On each side of a shed's doorway a panel closes the front wall, in mirrored positions; 40,000 a year. Measure x from the jamb's screw line towards the corner. The jamb's 0.6 mm tab lies on the panel's outer face from x = -7 to 7. At x = 650 a corner sheet offers a flat to be covered, from x = 641 to 660.6, where it turns outward.

A base rail and a door track carry flat faces with pilot holes at x = 0, 148, 376 and 650, in two rows 1661 mm apart. Both laps are also bolted at mid-height. A ledge 14 mm below the lower row gives 27 mm of depth outward, and the wall's top is 1671 mm above the lower screws. The panel meets weather and 250 N/m² of wind.

Both sides of the door can share one part if its holes are symmetrical about mid-height: turned upside down, the panel fits the other side. All ten 4.8 mm holes follow that rule.

It is 0.35 mm galvanised steel S320GD, roll-formed and painted, 1681 mm long. Ribs 12 mm deep carry the wind between rail and track at about 42 MPa in simple bending. The full bands are 114 mm wide, and such wide flats buckle early, so that stress flatters the panel. In DX51D, reckoned at 140 MPa, only about 25 mm of each compressed flat still works at yield, and the panel would yield at about 225 N/m², a tenth short of the wind. That is why the steel is S320GD, which yields at 320 MPa. Only about 16 mm of each flat works at that stress, yet the panel holds to about 380 N/m² at the same thickness, half as much again as the wind. This steel springs back more, so the rolls must bend it further.

The first rib starts at x = 9, just clear of the jamb's tab. The valleys are centred on the screws at 148 and 376 mm. The far edge is raised by one thickness to lie over the corner sheet, and stops at 659 mm, just before that sheet turns outward.

The model, in FreeCAD:

```python
"""Front panel. Here y is the brief's x; x runs along the panel from mid-height, and z outward from the rail's face."""

from itertools import pairwise
import FreeCAD as App
import Part
from FreeCAD import Vector

PANEL_T = 0.35  # in S320GD: DX51D would yield in the wind
CLEAR_D = 4.8  # holes for ST4.2 tapping screws and M4 bolts
HALF_W = 1423
FRONT_BAND = 114
CORNER_BAND = 55
WALL_DEPTH = 12
LAP, JAMB_EDGE, EDGE_GAP = 9, 7, 2  # from a lap's screws to the edges, and on to a web
FRONT_LAP = HALF_W - CORNER_BAND - EDGE_GAP - LAP
WALL_FOOT, WALL_TOP = 54, 1735
WALL_H = WALL_TOP - WALL_FOOT
SCREW_IN = 10  # from a panel's ends to its screws
JAMB_LAP = 707

FRONT_WEBS = [HALF_W - CORNER_BAND - i * FRONT_BAND for i in range(5, 0, -1)]
FRONT_ROW = [JAMB_LAP, FRONT_LAP] + [x + FRONT_BAND / 2 for x in FRONT_WEBS[:4:2]]
PANEL_ENDS = [WALL_H / 2 - SCREW_IN, -(WALL_H / 2 - SCREW_IN)]


def beside(line, gap):
    """The line moved to its left."""
    normals = [Vector(1, 0, 0).cross((b - a).normalize()) for a, b in pairwise(line)]
    return [p + (m + n) * (gap / (1 + m.dot(n))) for p, m, n in zip(line, normals[:1] + normals, normals + normals[-1:])]


def left_turns(line):
    ways = [b - a for a, b in pairwise(line)]
    return [a.cross(b).x > 0 for a, b in pairwise(ways)]


def webs(ys, first=0, last=0):
    """The corners of a wall section that rises and falls at each y."""
    crest = WALL_DEPTH - PANEL_T
    levels = [first] + [0 if i % 2 else crest for i in range(len(ys) - 1)] + [last]
    return [(y, z) for y, step in zip(ys, pairwise(levels)) for z in step]


def segment(a, b):
    return Part.LineSegment(a, b).toShape()


def rounded(line, radii):
    """The edges along the line, with its square corners rounded."""
    edges = []
    at = line[0]
    for a, p, b, r in zip(line, line[1:], line[2:], radii):
        start = p + (a - p).normalize() * r
        end = p + (b - p).normalize() * r
        centre = start + end - p
        middle = centre + (p - centre).normalize() * r
        edges += [segment(at, start), Part.Arc(start, middle, end).toShape()]
        at = end
    return edges + [segment(at, line[-1])]


LAP_ROW = [*PANEL_ENDS, 0]  # a screw at each end, and a bolt half way up
clear = [(x, y - JAMB_LAP) for y in FRONT_ROW for x in (LAP_ROW if y in FRONT_ROW[:2] else PANEL_ENDS)]

# one face in (y, z); the metal lies to its left
ys = [JAMB_EDGE + EDGE_GAP] + [x - JAMB_LAP for x in FRONT_WEBS]
corners = [(-LAP, 0), *webs(ys, 0, PANEL_T), (FRONT_LAP - JAMB_LAP + LAP, PANEL_T)]
line = [Vector(-WALL_H / 2, y, z) for y, z in corners]
far = beside(line, PANEL_T)
near_radii = [2 * PANEL_T if left else PANEL_T for left in left_turns(line)]
far_radii = [PANEL_T if left else 2 * PANEL_T for left in left_turns(line)]

profile = rounded(line, near_radii)
profile.append(segment(line[-1], far[-1]))
profile += rounded(far[::-1], far_radii[::-1])
profile.append(segment(far[0], line[0]))
panel = Part.Face(Part.Wire(profile)).extrude(Vector(WALL_H, 0, 0))

holes = Part.makeCompound([Part.makeCylinder(CLEAR_D / 2, 4, Vector(x, y, -2)) for x, y in clear])

result = panel.cut(holes)
Part.show(result)
```
